Keeps the two handles of a sandwich toaster together while it cooks, and is worked with a thumb. Measured in mm from the latch's own turning axis, with the toaster shut:

- Upper handle: a notch 37 wide, its back wall 6.1 behind the axis at the axis's own height and leaning 1° away upward. In each side wall, 2.2 thick, is a round seat 4.4 across, open below for assembly and then shut by a stop that begins 0.2 outside the notch, lies 2.1 below the axis and takes the pull. Beyond the wall there is 2 mm of room.
- Lower handle: a ledge whose front edge lies 6.2 ahead of the axis. Under it a bead, 0.6 high, has its tip 20.75 below the axis and 4.3 to 4.8 ahead.
- Swing: 90°, from hanging shut to pointing forward, limited both ways by the notch.
- It must click shut with the toaster empty, and hold 100 N when overfilled.
- Steam, grease and warm handles.
- 200,000 a year, at the lowest piece cost.

A click and a hundred-newton pull ask for something tough that gives a little: nylon 6, injection moulded in one piece and parted through its axis, so that trunnions and hook come free along one pull.

The hook's face lies 20.5 mm from the axis, 0.25 mm nearer than the catch's tip. The trunnions' play over their stops takes up 0.1 mm, so the shut latch is slightly sprung, by 0.15 mm. Its own bead is only 0.25 mm high, to strip from the mould, and clicks behind the catch's.

The pull acts about 3.6 mm from the middle of the flap at the hook. Its line runs back to the trunnions, so where the cheeks begin, 14 mm from the axis, it is 5 mm away. The flap is 33 mm wide and 2.8 mm thick: 500 / 43 plus 1 MPa of tension, about 13 MPa. The 4 mm trunnions are the weakest place. With 50 N at 1.9 mm from their 7 mm collars they see 95 / 6.3 = 15 MPa.

A heel and a nose meet the notch's back wall and stop the latch open and shut. The barrel is cored between two cheeks to keep the walls even. A round tab with two small ribs takes the thumb.

The model, in FreeCAD:

```python
"""Latch. Drawn open and upside down, about its axis: -Y is the toaster's front and +Z points down. Its heel stops it open and its nose stops it shut, both on the back of the notch."""

import FreeCAD as App
import Part
from FreeCAD import Vector
from math import radians, tan

WALL = 2.2
PLAY = 0.2
NOTCH_X = 18.5
LATCH_W, LATCH_T, FLAP_T, FLAP_Z, BARREL_R, HEEL_Y, NOSE_Z = 33, 2, 2.8, -6.7, 4.5, 6.35, 6.05
HOOK_Y, HOOK_Z, HOOK_LEAD, THUMB_Y, THUMB_Z, CHEEK_Y = -20.5, -0.5, 33, -30, -3.5, -14
BEAD_Z, BEAD_H, BEAD_FLANK = -1.6, 0.25, 1.2  # the hook's bead is low enough to strip from the mould
GRIP_RIBS, GRIP_RIB_R = (-25.2, -27.2), 0.5
TRUNNION_D = 4
COLLAR_D = 7
SLOT_W = 1.8
LATCH_DRAFT = 0.6


def slope(angle):
    return tan(radians(angle))


def drafted_block(width, y_min, y_max, top, depth, draft):
    """A block centred on X that narrows on all four sides from its top down."""
    x, inset = width / 2, depth * slope(draft)
    block = Part.makeWedge(-x, 0, y_min, y_min + inset, -x + inset, x, depth, y_max, y_max - inset, x - inset)
    block.Placement = App.Placement(Vector(0, 0, top), App.Rotation(Vector(1, 0, 0), -90))
    return block


def latch_blank():
    """The latch's outline with its round thumb tab, drafted both ways from the axis."""
    depth, draft = 12, 0.75
    shoulder = HOOK_Y - FLAP_T - 0.2
    tab = Part.Circle(Vector(-LATCH_W / 2, shoulder, 0), Vector(0, THUMB_Y, 0), Vector(LATCH_W / 2, shoulder, 0))
    cone = Part.makeCone(tab.Radius, tab.Radius - depth * slope(draft), depth, tab.Center, Vector(0, 0, -1))
    half = drafted_block(LATCH_W, THUMB_Y - 1, HEEL_Y, 0, depth, draft).common(cone)
    return half.fuse(half.mirror(Vector(0, 0, 0), Vector(0, 0, 1)))


def cross_bar(y, z, radius):
    """A round bar along X, as wide as the latch."""
    return Part.makeCylinder(radius, LATCH_W, Vector(LATCH_W / 2, y, z), Vector(-1, 0, 0))


back, hook, crest = FLAP_Z - FLAP_T, HOOK_Y - FLAP_T, (HOOK_Y + BEAD_H, BEAD_Z)
profile = [
    (HEEL_Y, back), (HEEL_Y, FLAP_Z), (BARREL_R + 0.2, FLAP_Z), (BARREL_R, 0), (-BARREL_R + SLOT_W, 0), (-BARREL_R + SLOT_W - 0.1, NOSE_Z),
    (-BARREL_R + 0.2, NOSE_Z), (-BARREL_R, 0), (-7, -0.5), (CHEEK_Y, FLAP_Z), (HOOK_Y, FLAP_Z), (HOOK_Y, BEAD_Z - BEAD_FLANK), crest,
    (crest[0] - (HOOK_Z - BEAD_Z) * slope(HOOK_LEAD), HOOK_Z), (hook + 0.5, HOOK_Z),
    (hook, THUMB_Z), (THUMB_Y, THUMB_Z), (THUMB_Y, THUMB_Z - LATCH_T), (hook, THUMB_Z - LATCH_T), (hook + 0.2, back),
]
points = [Vector(-LATCH_W / 2, y, z) for y, z in profile]
latch = Part.Face(Part.makePolygon(points + points[:1])).extrude(Vector(LATCH_W, 0, 0))
for corner, radius in (((hook, back), 2), (crest, 0.8), ((HOOK_Y, FLAP_Z), 0.7), ((hook, THUMB_Z - LATCH_T), 0.5)):
    target = Vector(0, *corner)
    edge = min(latch.Edges, key=lambda e: e.CenterOfMass.distanceToPoint(target))
    latch = latch.makeFillet(radius, [edge])

ribs = [cross_bar(y, THUMB_Z, GRIP_RIB_R) for y in GRIP_RIBS]
barrel = cross_bar(0, 0, BARREL_R)
latch = latch.multiFuse(ribs + [barrel]).removeSplitter().common(latch_blank())

for y, width in ((-SLOT_W, SLOT_W), (SLOT_W, SLOT_W), ((CHEEK_Y - BARREL_R - 1) / 2, 1 - CHEEK_Y - BARREL_R)):  # cored between the cheeks
    core = drafted_block(
        LATCH_W - 2 * LATCH_T, y - width / 2, y + width / 2, BARREL_R + 0.5, BARREL_R + 0.5 - FLAP_Z, LATCH_DRAFT
    )
    latch = latch.cut(core)

for side in (-1, 1):
    cheek, outward = Vector(side * (LATCH_W / 2 - 1), 0, 0), Vector(side, 0, 0)
    collar = Part.makeCylinder(COLLAR_D / 2, NOTCH_X - PLAY - LATCH_W / 2 + 1, cheek, outward)
    trunnion = Part.makeCylinder(TRUNNION_D / 2, NOTCH_X + WALL - LATCH_W / 2 + 2, cheek, outward)
    latch = latch.fuse(collar).fuse(trunnion)

result = latch.removeSplitter()
Part.show(result)
```
